- Carries a hollow rubber tyre, 55 x 24 mm, on a small indoor robot. Datum: the tyre's middle plane, outward positive.
- Tyre beads: bore 41.5 mm, lying from 9 to 11.3 on both sides of the datum. They must not slide together.
- Axle: steel hexagon, 2.985 to 3.01 mm across flats, entering from inside, its tip at +2.6. It ends in a 45 degree taper to 2.7 mm.
- A gearbox boss ends at -23.5 and must not be touched.
- Load: 5.4 N on the tyre and 0.16 N m, either way.
- The wheel has to go on with less than 200 N and stay on without a screw.
- Yearly need: two.

Without a screw, the hexagon has to grip by itself, and a printed socket is too rough for that. I print the rim in PA12 with the socket at 2.76 across flats and push a 2.96 broach into it, so the axle sits 0.025 to 0.05 tight. Only 4.5 mm grips, which keeps the pressing force down. The rest of the hub is free at 3.3 and guides the broach. Behind the grip, 1 mm of room takes the chips, and a 2 mm vent lets the powder out. The axle's tip fills that room later, so before the wheel goes on I blow through the vent until the chips are out of the socket's mouth.

The tyre sits on a 42.4 bed, stretched by 0.9. Between the beads a band 43.8 across and 18 wide keeps them apart.

The hub is 6.2 across and starts at -15.2, about 8 mm clear of the gearbox. A disc 1.8 thick, set toward the outside, joins it to the rim by six spokes 4.5 wide.

The model, in CadQuery:

```python
"""Rim."""

import math

import cadquery as cq

AXLE_FLATS, AXLE_L, AXLE_AT = 3, 50, 0.6
REAM_STOCK = 0.2
TYRE_AT = 48
RIM_D = 42.4
RIM_BORE = 39.4
RIM_W = 23.2
LIP_STEP, LIP_W = 0.3, 1.5
BAND_D, BAND_W = 43.8, 18  # keeps the tyre's beads apart
DISC_FROM, DISC_T, SPOKES, SPOKE_W, WINDOW_IN, WINDOW_OUT = 8, 1.8, 6, 4.5, 15, 35
WHEEL_HUB_D, WHEEL_HUB_AT, VENT_D = 6.2, 32.8, 2
SOCKET_BROACH, SOCKET_GRIP, SOCKET_PLAY, SOCKET_LEAD, CHIP_ROOM = 2.96, 4.5, 0.3, 1.5, 1  # broached tight near its floor, free toward its mouth
SOCKET_FLOOR = AXLE_AT + AXLE_L - TYRE_AT
GRIP_FROM, GRIP_TO = SOCKET_FLOOR - CHIP_ROOM - SOCKET_GRIP, SOCKET_FLOOR - CHIP_ROOM


def level(z):
    return cq.Workplane("XY", origin=(0, 0, z))


def over_corners(flats):
    return flats / math.cos(math.pi / 6)


half, bed, band, bore, hub = RIM_W / 2, RIM_D / 2, BAND_D / 2, RIM_BORE / 2, WHEEL_HUB_D / 2
hub_end, disc_to = WHEEL_HUB_AT - TYRE_AT, DISC_FROM + DISC_T

profile = [
    (VENT_D / 2, hub_end), (hub, hub_end), (hub, DISC_FROM - 2), (hub + 2, DISC_FROM), (bore, DISC_FROM), (bore, LIP_W - half),
    (bore + LIP_STEP, LIP_W - LIP_STEP - half), (bore + LIP_STEP, -half), (bed, -half), (bed, -BAND_W / 2), (band, -BAND_W / 2),
    (band, BAND_W / 2), (bed, BAND_W / 2), (bed, half), (bore, half), (bore - 0.5, disc_to),
    (hub + 0.7, disc_to), (hub + 0.2, half), (hub - 1, half), (hub - 1.3, DISC_FROM - 2), (VENT_D / 2, DISC_FROM - 2),
]
rim_ends = (
    cq.selectors.BoxSelector((bore - 1, half - 0.1, -1), (band, half + 0.1, 1))
    + cq.selectors.BoxSelector((bore - 1, -half - 0.1, -1), (band, -half + 0.1, 1))
)
section = cq.Sketch().polygon(profile + profile[:1]).vertices(rim_ends).fillet(0.4)
rim = cq.Workplane("XZ").placeSketch(section).revolve(360, (0, 0, 0), (0, 1, 0))

windows = (
    cq.Sketch()
    .circle(WINDOW_OUT / 2)
    .circle(WINDOW_IN / 2, mode="s")
    .parray(WINDOW_OUT / 4, 0, 360, SPOKES)
    .rect(WINDOW_OUT / 2 + 2, SPOKE_W, mode="s")
    .reset()
    .vertices()
    .fillet(1)
)
rim = rim.cut(level(DISC_FROM).placeSketch(windows).extrude(DISC_T))

# socket for the 3 mm hexagon axle
tight, free = SOCKET_BROACH, AXLE_FLATS + SOCKET_PLAY
socket = (
    level(hub_end)
    .polygon(6, over_corners(free))
    .workplane(offset=GRIP_FROM - SOCKET_LEAD - hub_end)
    .polygon(6, over_corners(free))
    .workplane(offset=SOCKET_LEAD)
    .polygon(6, over_corners(tight))
    .workplane(offset=SOCKET_GRIP)
    .polygon(6, over_corners(tight))
    .workplane(offset=CHIP_ROOM)
    .polygon(6, over_corners(free))
    .loft(ruled=True)
)
rim = rim.cut(socket)

# stock for the broach
stock = (
    level(GRIP_FROM)
    .polygon(6, over_corners(free))
    .polygon(6, over_corners(tight - REAM_STOCK))
    .extrude(SOCKET_GRIP)
)
rim = rim.union(stock)

mouth = cq.Solid.makeCone(AXLE_FLATS / 2 + 0.6, AXLE_FLATS / 2, 0.6, pnt=cq.Vector(0, 0, hub_end))
rim = rim.cut(cq.Workplane(obj=mouth))

result = rim
```
